Keep mud out of a wheel's hub, and keep its outer bearing in place: that is this part's job. It turns with the wheel.

The wheel is a solid HDPE disc. Take its outer face as datum; it is flat out to 80 mm diameter. In the centre is a 27.8 mm bore. The bearing's outer ring, 28 mm across, lies 3.5 mm down that bore, and only the outermost 2 mm of its face may be touched. A stationary bolt head, 18 mm across, stands in the middle and rises 4.6 mm above datum. The plastic is solid for at least 15 mm below the face between 36 and 58 mm diameter.

The part must come off with a hand tool to reach the bolt. Stones and wet grit strike it. Twelve a machine, 2,400 a year.

Stones rule out a thin snap-in lid, so I turn the cap from 6061 aluminium, which resists rust and cuts quickly.

A spigot 27.7 mm across centres it in the bore with 0.1 mm of play. It reaches down 3.5 mm to the bearing, and its 24 mm inside diameter keeps it on the outer ring's edge.

The bolt head stands still while the cap turns, so it needs air all round. The hollow is 24 mm wide and 6 mm high above the face, which leaves 3 mm at the side and 1.4 mm over the head. A 2 mm roof closes it, in a raised centre 33 mm across and 8 mm high.

The flange is 58 mm across and 3 mm thick. Three 4.5 mm holes on a 46 mm circle take self-tapping screws into the solid plastic, with room for their heads beside the raised centre.

CAD program (build123d, mm):

```python
"""Wheel cap."""

import math
from build123d import *

EDGE = 0.5  # lead-in on turned edges
FINE_EDGE = 0.3  # on narrow faces
BEARING_6001 = (12, 28, 8)
DISC_T = 22
WHEEL_IN = 25  # inner face of the wheel; places are measured outward along its axis
WHEEL_OUT = WHEEL_IN + DISC_T
DISH_DEPTH = 1.5
NAVE_IN = 15
WHEEL_SEATS = (NAVE_IN, 34)
WHEEL_CLAMP = WHEEL_SEATS[1] + BEARING_6001[2]
SHOULDER = 2  # what a shoulder takes of a bearing's ring
PLASTIC_GRIP = 0.2  # the bearing's press in the wheel, tight up to 50 C; the cap keeps its ring from moving outward
CAP_D, CAP_T, CAP_BOSS_D, CAP_BOSS_H, CAP_EDGE = 58, 3, 33, 8, 1.5
CAP_ROOF, CAP_PLAY = 2, 0.1
CAP_SCREWS, CAP_SCREW_R = 3, 23
CAP_HOLE = 4.5


def chamfered(corners):
    """Corners (diameter, z) or (diameter, z, chamfer) of a half section, as plain points (diameter, z)."""
    points = []
    for before, (d, z, *edge), after in zip(corners[-1:] + corners[:-1], corners, corners[1:] + corners[:1]):
        if not edge:
            points.append((d, z))
            continue
        for other in (before, after):
            share = edge[0] / math.hypot((other[0] - d) / 2, other[1] - z)
            points.append((d + (other[0] - d) * share, z + (other[1] - z) * share))
    return points


def half_section(corners):
    with BuildSketch(Plane.XZ) as section:
        Polygon(*[(d / 2, z) for d, z in chamfered(corners)], align=None)
    return section.sketch


def polar(radius, degrees):
    return radius * math.cos(math.radians(degrees)), radius * math.sin(math.radians(degrees))


def circle_of(radius, count, start=0):
    return [polar(radius, start + 360 * k / count) for k in range(count)]


def seat_d(bearing):
    return bearing[1] - PLASTIC_GRIP


CAP_HOLES = circle_of(CAP_SCREW_R, CAP_SCREWS)
WHEEL_FACE = WHEEL_OUT - DISH_DEPTH  # where the cap lies


def cap_section(bearing, reach):
    """z = 0 lies on the disc; the spigot reaches down to the bearing's outer ring."""
    room, spigot, roof = bearing[1] - 2 * SHOULDER, seat_d(bearing) - CAP_PLAY, CAP_BOSS_H - CAP_ROOF
    return [(room, -reach, FINE_EDGE), (spigot, -reach, EDGE), (spigot, 0), (CAP_D, 0, FINE_EDGE), (CAP_D, CAP_T, EDGE),
            (CAP_BOSS_D, CAP_T), (CAP_BOSS_D, CAP_BOSS_H, CAP_EDGE), (0, CAP_BOSS_H), (0, roof), (room, roof)]


WHEEL_CAP = cap_section(BEARING_6001, WHEEL_FACE - WHEEL_CLAMP)
section = WHEEL_CAP

with BuildPart() as piece:
    revolve(half_section(section), Axis.Z)
    with Locations(*CAP_HOLES):
        Hole(CAP_HOLE / 2)

result = piece.part
```
